Splash water must stay out of the gap at the turning waist of a robot arm (IP54), and the same piece hides a row of screws.
- The upper, turning part has a neck 159 mm across and 10 mm long, below a shoulder 165 mm across.
- The neck's end stands 0.5 mm above a fixed, machined rim, flat from 157 to 165 mm across.
- Twelve flush screw heads sit round the neck. Service staff must reach them without taking the arm apart.
- While the joint is open, the piece waits round the column below, which is up to 170 mm across.
- Motion: ±180° at up to 120°/s, greased.
- The outside should end flush with the shoulder.
- Quantity: 200 a year.

To uncover the screws without dismantling, the seal has to stretch off its neck, so it is one endless band of NBR, pressed in a mould. Its bore is 159 mm. Parked round the 170 mm column it stretches by 7%, which NBR takes easily.

The band is 3 mm thick and 10 mm wide, so it fills the neck and ends flush at 165 mm. Its bore is the neck's own size, so it does not grip by stretch: it is bedded on a film of soft sealant, which keeps it from turning on the neck and keeps water from creeping in behind it. The band peels off this film for service, and gets a fresh one when it goes back. A thin lip grows from its lower inner edge and leans outward. It reaches 0.9 mm past the neck's end across a gap of 0.5 mm, so it presses 0.4 mm onto the fixed rim. Because it leans outward, water that runs down the band is shed outside instead of being led in.

The lip is only about 1 mm thick at its root, which keeps drag low and lets it follow small errors in the gap. Its tip meets the rim at about 162 mm across, well inside the flat. The band's outer edge stops 0.6 mm above the neck's end and shelters the lip.

The model, in FreeCAD:

```python
"""Joint ring 165."""

import FreeCAD as App
import Part
from FreeCAD import Vector

LIP_SQUEEZE = 0.4
ROLL = {1: (82.5, 10, 153), 3: (65, 8, 254), 5: (65, 8, 254)}
RING_T, JOINT_GAP = 3, 0.5
LIP_ROOT, LIP_T, LIP_TIP, LIP_REACH = 1.2, 0.8, 0.65, 1.4  # each ring is a V-ring: its lip leans outward and wipes the machined rim across the gap
PITCH = {2: (75, 32.5, 15.5), 4: (60, 37.5, 23.5), 6: (48, 56.5, 45)}
PITCH_RING_W = 8
WRIST_RING = (44.5, 4)


def ring_size(j):
    """Radius and width of the black ring that seals joint j."""
    return WRIST_RING if j > 5 else ROLL[j][:2] if j in ROLL else (PITCH[j][0], PITCH_RING_W)


def turned(profile):
    points = [Vector(r, 0, z) for r, z in profile]
    face = Part.Face(Part.makePolygon(points + points[:1]))
    return face.revolve(Vector(0, 0, 0), Vector(0, 0, 1), 360)


def ring_profile(radius, width):
    """From the top of the bore round the outside to the lip; z = 0 is the end of the neck that carries the ring."""
    bore, tip, eave = radius - RING_T, -JOINT_GAP - LIP_SQUEEZE, LIP_ROOT / 2
    return [(bore, width), (radius, width), (radius, eave), (radius - LIP_TIP, eave), (bore + LIP_T, LIP_ROOT + LIP_TIP),
            (bore + LIP_REACH + LIP_TIP, tip + LIP_TIP), (bore + LIP_REACH, tip), (bore, LIP_ROOT)]


def make_joint_ring(radius, width):
    return turned(ring_profile(radius, width))


result = make_joint_ring(*ring_size(1))
Part.show(result)
```
